The control box and battery of a patient lift hang between the two rails of its frame. This bracket carries the lower end of their mounting plate. Datum: midway between the rails, in the plane of their centre lines.

- Rails: 25 mm steel tube, parallel, centres at x ±82.
- The mounting plate's back is flat and lies 54 mm behind the datum plane. It has two M4 threads at x ±18, and the screws go in from behind.
- The box is 128 mm wide and fills the space in front of the plate; nothing may cross it.
- Load: half of about 4 kg, and knocks of 100 N in the middle.
- The frame is painted after this piece is on. 400 a year.

The plate lies well behind the rails and the box fills the space between them, so the bracket has to go round the back. A U does that in one piece: a flat base under the plate and a leg up to each rail.

I cut it from 3 mm S355 as a strip 16 mm wide and bend it twice with a 3 mm inside radius. The legs stand at x ±82, exactly behind the rails' centre lines, and end 12.5 mm short of the datum plane. There they meet the backs of the tubes and are welded.

A knock of 100 N comes in through the two screws, 64 mm inside the legs, and gives 50 N × 64 mm = 3,200 N mm. On the 17.25 mm³ that a screw hole leaves, that is 186 MPa, about half of the steel's yield.

Two 4.5 mm holes at x ±18 take the M4 screws and leave a little play for the weldment's errors.

The part in CadQuery (millimetres):

```python
"""Box strap. The back of its base lies on z = 0, 57 mm behind the datum plane, and z points forward, to the rails."""

import cadquery as cq

CLEAR = {4: 4.5, 5: 5.5, 6: 6.6, 8: 9}  # clearance holes
THIN_PLATE = 3
PLATE = 5
RAIL_X = 82
RAIL_D = 25
BOX_BACK = 56
BOX_OUT = 7
STRAP_W = 16
MOUNT_SCREWS = 36
MOUNT_BACK = BOX_BACK - BOX_OUT + PLATE  # behind the rails' middle

STRAP_BEND, STRAP_LEG = 3, MOUNT_BACK + THIN_PLATE - RAIL_D / 2

half, t = RAIL_X + THIN_PLATE / 2, THIN_PLATE

inside = (
    cq.Workplane("XY", origin=(0, 0, t))
    .box(2 * (half - t), 2 * STRAP_W, STRAP_LEG, centered=(True, True, False))
    .edges("|Y and <Z")
    .fillet(STRAP_BEND)
)

strap = (
    cq.Workplane("XY")
    .box(2 * half, STRAP_W, STRAP_LEG, centered=(True, True, False))
    .edges("|Y and <Z")
    .fillet(STRAP_BEND + t)
    .cut(inside)
    .faces("<Z")
    .workplane(origin=(0, 0, 0))
    .rarray(MOUNT_SCREWS, 1, 2, 1)
    .hole(CLEAR[4])
)

result = strap
```
